This part closes the top of a hydraulic vane motor and hangs it, with a timber grab below, from a crane link; 120 are needed a year. Heights are from its lower face, which seals against the motor's cam ring, track radius 48 to 56 mm. Eight M10 screws come from below on a 136 mm circle, and two 8 mm dowels stand at 66.5 mm radius, midway between screws and in line with the track's two 56 mm lobes. A shaft turns inside: 45 mm in diameter up to 62 mm, then 40 mm up to 75 mm. Its ring grooves lie at 12, 25, 38 and 51 mm; the lower two serve the motor's two pairs of opposite chambers, the upper two the grab. Four G3/8 hoses connect here. A hose guard, a 12.7 mm plate, lies on a shoulder at 20.3 mm round a 156 mm seat, held by four M8 screws on a 180 mm circle. The link's 25 mm pin crosses the axis at 96 mm, in a fork 62 mm wide inside. Loads are 12 kN hanging, 900 N m and 250 bar, outdoors.

The part is a bearing housing, an oil distributor and a hanger at once. I turn it from ductile iron, which also makes a good running face once ground; the lug, port flats and kidneys are milled.

Five seal grooves at 13 mm pitch separate the four oil ways. Each motor port feeds its nearest kidney directly. A cross drilling through the shaft's ring groove reaches the opposite one, so no outside pipe is needed. The ports sit on flats 70 mm from the axis, which gives their seals a square face.

The lug is 60 mm wide, 1 mm clear of the fork on each side. With a radius of 32 mm round a 28 mm bush seat, 36 × 60 mm of iron remains, and 12 kN makes only 5.6 MPa. An 8 mm hole from the pin's grease room greases and vents the shaft's top bush.

The part in CadQuery (millimetres):

```python
"""Rotator head. Its lower face lies at z = 160 (COVER_Z), so z is 160 more than the height from that face."""

from math import acos, atan2, cos, degrees, radians, sin, tan
import cadquery as cq

EDGE = 1  # chamfer and lead-in
DRILL_POINT = 118
GLIDE_W, GLIDE_DEPTH = 3.2, 3.75  # grooves of the rotary glide seals
M8 = (8, 1.25, 6.8)
M10 = (10, 1.5, 8.5)
M8_FINE = (8, 1, 7)
G38 = (16.66, 1.337, 15)
RING_Z = 108
RING_H = 52
COVER_Z = RING_Z + RING_H
COVER_D, GUARD_TOP, GUARD_T = 200, 193, 12.7
GUARD_Z = GUARD_TOP - GUARD_T
COVER_FLAT, COVER_FLAT_ANGLE = 87, 58  # the cover's rim is cut back under an opening in the hose guard
GUARD_SEAT_D = 156
GUARD_PCD = 180
CROWN_D, CROWN_TOP, CROWN_BACK = 144, 222, 53
SWING_Z = 256
LUG_W, LUG_R, LUG_FOOT, LUG_BLEND, SWING_BORE = 60, 32, 88, 10, 25
SWING_BUSH_D = 28
INLET_Z, INLET_FACE = 208.5, 70
INLET_TAP, INLET_DRILL = 14, 20  # G3/8 ports to ISO 1179
UNION_Z, UNION_PITCH = 165.5, 13  # five seals lie in the head, with a ring groove of the shaft between each two
UNION_SEALS = [UNION_Z + k * UNION_PITCH for k in range(5)]
OIL_GROOVES = [z + UNION_PITCH / 2 for z in UNION_SEALS[:-1]]
MOTOR_LINES = list(zip((22.5, -67.5), OIL_GROOVES[:2]))  # angle of the port, height of its ring groove
GRAB_LINES = list(zip((-7.5, -37.5), OIL_GROOVES[2:]))
SCREWS = 8
SCREW_PCD = 136
SCREW_TAP, SCREW_DRILL = 22, 26
DOWEL_D = 8
DOWEL_R = 66.5
DOWEL_REAM = 10
DOWEL_DRILL = 12
CAM_TURN = -22.5
DOWEL_ANGLES = (CAM_TURN, CAM_TURN + 180)
KIDNEY_R, KIDNEY_W, KIDNEY_ARC, KIDNEY_DEPTH, RISER_D = 51, 8, 34, 4, 7
ROOT_KIDNEY_R, ROOT_KIDNEY_ARC, ROOT_KIDNEY_DEPTH = 32, 20, 2  # fills and empties the room under a vane on a ramp
WEEP_D = 8  # from the swing pin's grease room: it greases and vents the journal's bush, and lets no rain in
PLUG_TAP = 10
PLUG_DRILL = 14
CROSS_WAY = 6.5
TOP_BUSH_BORE, TOP_BUSH_D, TOP_BUSH_L, TOP_BUSH_Z = 40, 44, 12, 223
JOURNAL_D = 45
UNION_BORE = 45.15
JOURNAL_ROOM = 1
JOURNAL_TOP = TOP_BUSH_Z + TOP_BUSH_L
OIL_GROOVE_D = 36.5
UNION_WAY = 5.5


def polar(radius, angle):
    return cq.Vector(radius * cos(radians(angle)), radius * sin(radians(angle)), 0)


def heading(way):
    return degrees(atan2(way.y, way.x))


def tangent_point(start, centre, radius, side):
    """Where a line from a point touches a circle."""
    return centre + polar(radius, heading(start - centre) + side * degrees(acos(radius / (start - centre).Length)))


def half_section(*corners):
    """The section of a turned piece, from (diameter, z) corners."""
    return cq.Workplane("XZ").polyline([(d / 2, z) for d, z in corners]).close()


def band(inner, outer, z, width):
    """The section of a plain ring or groove."""
    return half_section((inner, z), (outer, z), (outer, z + width), (inner, z + width))


def drilling(d, depth, mouth_d=0, mouth_depth=0):
    """What a drill takes out below z = 0, with a tapped or reamed mouth."""
    point = d / 2 / tan(radians(DRILL_POINT / 2))
    mouth = [(mouth_d, 0), (mouth_d, -mouth_depth), (d, -mouth_depth)] if mouth_d else [(d, 0)]
    return half_section((0, 0), *mouth, (d, -depth), (0, -depth - point)).revolve().val()


def tapping(thread, tap_depth, drill_depth):
    return drilling(thread[2], drill_depth, thread[0], tap_depth)


def radial(radius, angle, z):
    """A place on a round piece, with its z pointing outward."""
    return cq.Location(cq.Plane(polar(radius, angle) + cq.Vector(0, 0, z), cq.Vector(0, 0, 1), polar(1, angle)))


def underside(radius, angle, z):
    """A place on a face that looks down."""
    return cq.Location(polar(radius, angle) + cq.Vector(0, 0, z), cq.Vector(1, 0, 0), 180)


def spaced(count, first=0):
    return [first + k * 360 / count for k in range(count)]


DOWEL_PILOT = DOWEL_D - 0.2


def dowel_hole():
    return drilling(DOWEL_PILOT, DOWEL_DRILL, DOWEL_D, DOWEL_REAM)


def arc_slot(radius, width, start, arc):
    inner, outer = radius - width / 2, radius + width / 2
    middle, end = start + arc / 2, start + arc
    first = polar(outer, start)
    return (
        cq.Workplane("XY", origin=(0, 0, COVER_Z))
        .moveTo(first.x, first.y)
        .threePointArc(polar(outer, middle), polar(outer, end))
        .threePointArc(polar(radius, end) + polar(width / 2, end + 90), polar(inner, end))
        .threePointArc(polar(inner, middle), polar(inner, start))
        .threePointArc(polar(radius, start) + polar(width / 2, start - 90), first)
        .close()
    )


def lug_flank():
    """Where the lug's flank leaves its round top, and the two ends of its blend into the crown."""
    foot, centre = cq.Vector(LUG_FOOT / 2, CROWN_TOP, 0), cq.Vector(0, SWING_Z, 0)
    flank = tangent_point(foot, centre, LUG_R, 1)
    blend = LUG_BLEND / tan(radians(heading(flank - foot) / 2))
    return flank, foot + (flank - foot).normalized() * blend, foot + cq.Vector(blend, 0, 0)


def lug():
    flank, knee, toe = lug_flank()
    top_angle = (90 + heading(flank - cq.Vector(0, SWING_Z, 0))) / 2
    return (
        cq.Workplane("YZ")
        .moveTo(0, SWING_Z + LUG_R)
        .threePointArc(cq.Vector(0, SWING_Z, 0) + polar(LUG_R, top_angle), flank)
        .lineTo(knee.x, knee.y)
        .tangentArcPoint((toe.x, toe.y), relative=False)
        .lineTo(toe.x, CROWN_TOP - EDGE)
        .lineTo(0, CROWN_TOP - EDGE)
        .close()
        .extrude(LUG_W / 2, both=True)
        .mirror("XZ", union=True)
    )


def risers():
    """Angle and depth of the hole from each kidney: up to its port, or up to the cross drilling."""
    return [hole for angle, z in MOTOR_LINES for hole in ((angle, INLET_Z - COVER_Z), (angle + 180, z - COVER_Z))]


def union_way(angle, z):
    """The mouth of a grab port, aimed at its ring groove."""
    tilt = degrees(atan2(INLET_Z - z, INLET_FACE - (JOURNAL_D + GLIDE_DEPTH) / 2))
    return radial(INLET_FACE, angle, INLET_Z) * cq.Location(cq.Vector(0, 0, 0), cq.Vector(0, 1, 0), tilt)


def cross_drilling_mouth(z):
    return (COVER_D if z < GUARD_Z else GUARD_SEAT_D) / 2


HEAD_BORE = [(UNION_BORE + EDGE, COVER_Z), (UNION_BORE, COVER_Z + EDGE), (UNION_BORE, TOP_BUSH_Z - EDGE / 2), (TOP_BUSH_D, TOP_BUSH_Z + EDGE / 2),
             (TOP_BUSH_D, JOURNAL_TOP), (TOP_BUSH_BORE + EDGE, JOURNAL_TOP), (TOP_BUSH_BORE + EDGE, JOURNAL_TOP + JOURNAL_ROOM)]
WEEP_TOP = SWING_Z - SWING_BORE / 2
CROSS_END = JOURNAL_D / 2 - EDGE / 2  # the radius at which the cross drillings have broken through

head = half_section((0, COVER_Z), (COVER_D - 8 * EDGE, COVER_Z), (COVER_D, COVER_Z + 4 * EDGE), (COVER_D, GUARD_Z), (GUARD_SEAT_D, GUARD_Z),
                    (GUARD_SEAT_D, GUARD_TOP), (CROWN_D, GUARD_TOP), (CROWN_D, CROWN_TOP - EDGE), (CROWN_D - 2 * EDGE, CROWN_TOP),
                    (0, CROWN_TOP)).revolve()
head = head.cut(
    cq.Workplane("XY").box(CROWN_D, CROWN_D, CROWN_D, centered=(True, False, False)).translate((0, CROWN_BACK, GUARD_TOP))
)
head = head.cut(
    cq.Workplane("XY")
    .box(CROWN_D, CROWN_D, CROWN_D, centered=(False, True, True))
    .translate((COVER_FLAT, 0, COVER_Z))
    .rotate((0, 0, 0), (0, 0, 1), COVER_FLAT_ANGLE)
)
head = head.union(lug())

# Bore of the swing pin's bushes, with a lead-in at each end
swing_bore = half_section((0, -LUG_W / 2), (SWING_BUSH_D + EDGE, -LUG_W / 2), (SWING_BUSH_D, -LUG_W / 2 + EDGE / 2),
                          (SWING_BUSH_D, LUG_W / 2 - EDGE / 2), (SWING_BUSH_D + EDGE, LUG_W / 2), (0, LUG_W / 2)).revolve()
head = head.cut(swing_bore.val().moved(radial(0, 0, SWING_Z)))

head = head.cut(half_section((0, COVER_Z), *HEAD_BORE, (WEEP_D, HEAD_BORE[-1][1]), (WEEP_D, WEEP_TOP), (0, WEEP_TOP)).revolve())
for z in UNION_SEALS:
    head = head.cut(band(TOP_BUSH_D, JOURNAL_D + 2 * GLIDE_DEPTH, z - GLIDE_W / 2, GLIDE_W).revolve())
for angle, z in MOTOR_LINES + GRAB_LINES:
    head = head.cut(
        cq.Workplane("XY")
        .box(CROWN_D, CROWN_D, CROWN_TOP - GUARD_TOP, centered=(False, True, False))
        .translate((INLET_FACE, 0, GUARD_TOP))
        .rotate((0, 0, 0), (0, 0, 1), angle)
    )
    head = head.cut(tapping(G38, INLET_TAP, INLET_DRILL).moved(radial(INLET_FACE, angle, INLET_Z)))

# Oil ways
for angle, z in GRAB_LINES:
    head = head.cut(drilling(UNION_WAY, INLET_FACE - OIL_GROOVE_D / 2).moved(union_way(angle, z)))
for angle, z in MOTOR_LINES:
    mouth = cross_drilling_mouth(z)
    for way in spaced(2, angle):
        place = radial(mouth, way, z)
        head = head.cut(tapping(M8_FINE, PLUG_TAP + EDGE, PLUG_DRILL).moved(place))
        head = head.cut(drilling(CROSS_WAY, mouth - CROSS_END).moved(place))
for angle, depth in risers():
    head = head.cut(
        arc_slot(ROOT_KIDNEY_R, KIDNEY_W, angle - ROOT_KIDNEY_ARC / 2, ROOT_KIDNEY_ARC).extrude(ROOT_KIDNEY_DEPTH)
    )
    link_r = (KIDNEY_R + ROOT_KIDNEY_R) / 2
    link = (
        cq.Workplane("XY", origin=(0, 0, COVER_Z))
        .pushPoints([polar(link_r, angle).toTuple()])
        .slot2D(2 * (KIDNEY_R - EDGE - link_r) + KIDNEY_W, KIDNEY_W, angle)
        .extrude(KIDNEY_DEPTH)
    )
    kidney = arc_slot(KIDNEY_R, KIDNEY_W, angle - KIDNEY_ARC / 2, KIDNEY_ARC).extrude(KIDNEY_DEPTH)
    head = head.cut(kidney.union(link))
    head = head.cut(drilling(RISER_D, depth).moved(underside(KIDNEY_R, angle, COVER_Z)))

for angle in spaced(SCREWS):
    head = head.cut(tapping(M10, SCREW_TAP, SCREW_DRILL).moved(underside(SCREW_PCD / 2, angle, COVER_Z)))
for angle in DOWEL_ANGLES:
    head = head.cut(dowel_hole().moved(underside(DOWEL_R, angle, COVER_Z)))
head = head.cut(
    cq.Workplane("XY", origin=(0, 0, COVER_Z))
    .polarArray(GUARD_PCD / 2, 0, 360, 4)
    .circle(M8[0] / 2)
    .extrude(GUARD_Z - COVER_Z)
)

result = head
```
